Needed: 100,000 a year of the member that carries the left side of a server and rolls out with it. Lengths run back from the front post's face with the server home.

- Studs: 4.4 mm shank, 7 × 0.7 mm head, at mid-height, 97, 378, 610 and 735 mm back. They stand on the server, which is lowered from above, tail first; the tail must not lift afterwards.
- The chassis runs 1.45 mm from this member's face.
- Two rows of 2.5 mm balls, 21.8 mm apart, 3.3 mm behind that face, up to 43 N each. The upper row must stay usable past every stud.
- Riveted inside: a stud catch (121, 130 mm), lock leaf (503, 512), cam (690, 699), all with 3 mm rivets, and a stop block (576.5, 585.5) with 4 mm ones.
- Load 125 N, with a bending moment of 21 N·m.

The section is a shallow channel, 20.6 mm high, with a ball groove in the outside of each flange. It is constant over 689 mm, so I roll form it from 1.0 mm HC460LA, notch it and zinc plate it.

Four slots open upward. Each is 11 mm wide at the mouth, to find the stud easily, and narrows to 4.8 mm at the front, which locates the server, and 5.4 mm elsewhere. The rear slot opens at 727 mm and has a foot running 8 mm rearward. The stud drops in and is pushed back to 735 mm, where the foot's roof holds the tail down with 0.2 mm of play.

The notches go only 2.3 mm deep from the face. The balls' centre line is 3.3 mm deep, so their track runs on unbroken beneath.

Rivet holes are countersunk in the face, as the chassis passes 1.45 mm away. I estimate 155 MPa at full load in the plain section. The slot at 610 mm is worse: with the server right out it lies just behind the front balls and still bears 18 N·m, but the upper half of the web is gone. That leaves 730 mm⁴ about an axis 3.9 mm below mid-height, so the upper flange sees 18,000 × 14.2 / 730 = 350 MPa. DC01 may yield at 140 MPa, so a member of it could bend for good at full load even in the plain section. HC460LA yields at 460 MPa or more, 1.3 times the stress at the slot. It springs back further than DC01, so the rolls must overbend it more, and the first strip must be checked for cracks at the web's corners, which have an inside radius of only 0.5 mm. A loaded member must still be tested.

The part in CadQuery (millimetres):

```python
"""Left inner member.

y runs back from the front post's face, -x is up in the rack, and the face toward the chassis is at z = 8.7.
"""

from math import copysign, cos, radians, sin, tan
import cadquery as cq

MEMBER = 1.0  # HC460LA: DC01 would yield at the stud slots
BEND = 0.5
GROOVE = 1.28
FLANK = 30
BALL_Z = 5.4
INNER_ROW = 10.9
THICK = 8.7
NOTCH_FLOOR = 6.4  # the upper flange is notched down to this at each slot, to let the stud's head by
INNER_Y = (69, 758)
INNER_STROKE = 476
BIG_RIVET = 4
BIG_HEAD = 5.3
RIVET = 3
HEAD = 4.3
CATCH_RIVETS = (121, 130)
LOCK_RIVETS = (503, 512)
CAM_RIVETS = (690, 699)


def mirrored(half):
    return [(-a, *rest) for a, *rest in reversed(half)] + half


def oblong(x, y0, y1, width, r=0):
    return [(x - width / 2, y0, r), (x + width / 2, y0, r), (x + width / 2, y1, r), (x - width / 2, y1, r)]


def u_slot(root, tip, width, gap, slit=MEMBER, r=0.4):
    """The cut round a tab that hangs at y = root."""
    end = tip + copysign(gap, tip - root)
    return mirrored([(width / 2, tip, r), (width / 2, root, r), (width / 2 + slit, root, r), (width / 2 + slit, end, r)])


def race(row, side, z, groove, r=0):
    """The corner at height z on the flank of a raceway that lies on one side of a ball row."""
    apex = groove / cos(radians(FLANK))
    return row + side * (apex - abs(z - BALL_Z) * tan(radians(FLANK))), z, r


FIN_L = 7
FRONT_FINS = 89
BLOCK_L = 18
BLOCK_Y = FRONT_FINS + FIN_L + INNER_STROKE
REAR_FINS = BLOCK_Y + BLOCK_L
BLOCK_RIVETS = BLOCK_Y + 4.5, REAR_FINS - 4.5
LIP_Z = 3.62  # middle of the flange's square-cut edge
LIP_RISE = MEMBER / 2 * sin(radians(FLANK))
BALL_SIDE = [
    race(INNER_ROW, -1, THICK, GROOVE, BEND + MEMBER),
    race(INNER_ROW, -1, BALL_Z, GROOVE, GROOVE),
    race(INNER_ROW, -1, LIP_Z + LIP_RISE, GROOVE),
]
INSIDE = [
    race(INNER_ROW, -1, THICK - MEMBER, GROOVE + MEMBER, BEND),
    race(INNER_ROW, -1, BALL_Z, GROOVE + MEMBER, GROOVE + MEMBER),
    race(INNER_ROW, -1, LIP_Z - LIP_RISE, GROOVE + MEMBER),
]
INNER_SECTION = mirrored(BALL_SIDE) + mirrored(INSIDE)[::-1]
STUDS, STUD, FUNNEL = (97, 378, 610, 727), 4.4, 11
SLOTS, FOOT = (4.8, 5.4, 5.4, 5.4), 8  # the front slot locates the server; the rear one's foot holds its tail down when it is right out
BIG_HOLE, BIG_HOLE_Y, TAIL_WINDOW = 5, 237, (747, 754)
INNER_HOLES = [(0, 111, 2.5), (-4.5, 553, 2), (4.5, 553, 2)]


def outline(plane, corners):
    """A closed polygon of (x, y, radius) corners, drawn on a workplane."""
    points = [cq.Vector(x, y) for x, y, _ in corners]
    for i, (x, y, r) in enumerate(corners):
        corner = points[i]
        back = (points[i - 1] - corner).normalized()
        ahead = (points[(i + 1) % len(points)] - corner).normalized()
        half = back.getAngle(ahead) / 2
        start = corner + back * (r / tan(half))
        plane = plane.lineTo(start.x, start.y) if i else plane.moveTo(start.x, start.y)
        if r:
            middle = corner + (back + ahead).normalized() * (r / sin(half) - r)
            end = corner + ahead * (r / tan(half))
            plane = plane.threePointArc((middle.x, middle.y), (end.x, end.y))
    return plane.close()


def along(corners, y0, y1):
    """A cross-section (x, z), run along the rail."""
    return outline(cq.Workplane("XZ", origin=(0, y0, 0)), corners).extrude(y0 - y1)


def prism(corners, z0=-20, z1=20):
    return outline(cq.Workplane("XY", origin=(0, 0, z0)), corners).extrude(z1 - z0)


def centred(ys):
    return [(0, y) for y in ys]


def stud_slots(top, end):
    slots, r = [], STUD / 2
    for y, width in zip(STUDS, SLOTS):
        side = [(4.5, width / 2, 2), (7.6, FUNNEL / 2, 1), (end, FUNNEL / 2, 0)]
        seat = [(-r, width / 2, r)] if y < STUDS[-1] else [(-r, FOOT + width / 2, r), (r + 0.2, FOOT + width / 2, r), (r + 0.2, width / 2, 0.5)]
        corners = [(x, -dy, radius) for x, dy, radius in reversed(side)] + [(-r, -width / 2, r)] + seat + side
        slots.append([(top * x, y + dy, radius) for x, dy, radius in corners])
    return slots


def inner_cuts(top):
    return [oblong(0, 86.5, 88.5, 4, 0.8), oblong(-top * 5.2, STUDS[0] - 2.5, STUDS[0] + 2.5, 1.6, 0.6), u_slot(147, 142, 4, 5, 4.5, 1),
            u_slot(590, 600, 6, 1.5), oblong(0, *TAIL_WINDOW, 6, 1)]


top = -1
web = cq.Workplane("XY", origin=(0, 0, THICK))

member = along(INNER_SECTION, *INNER_Y)
for corners in inner_cuts(top) + stud_slots(top, INNER_ROW):
    member = member.cut(prism(corners, NOTCH_FLOOR))
for x, y, d in *INNER_HOLES, (0, BIG_HOLE_Y, BIG_HOLE):
    member = member.copyWorkplane(web).pushPoints([(x, y)]).hole(d)

# Rivet holes, countersunk in the face toward the chassis
member = (
    member.copyWorkplane(web)
    .pushPoints(centred(CATCH_RIVETS + LOCK_RIVETS + CAM_RIVETS))
    .cskHole(RIVET + 0.1, HEAD, 90, 2)
    .copyWorkplane(web)
    .pushPoints(centred(BLOCK_RIVETS))
    .cskHole(BIG_RIVET + 0.1, BIG_HEAD, 90, 2)
)

result = member
```
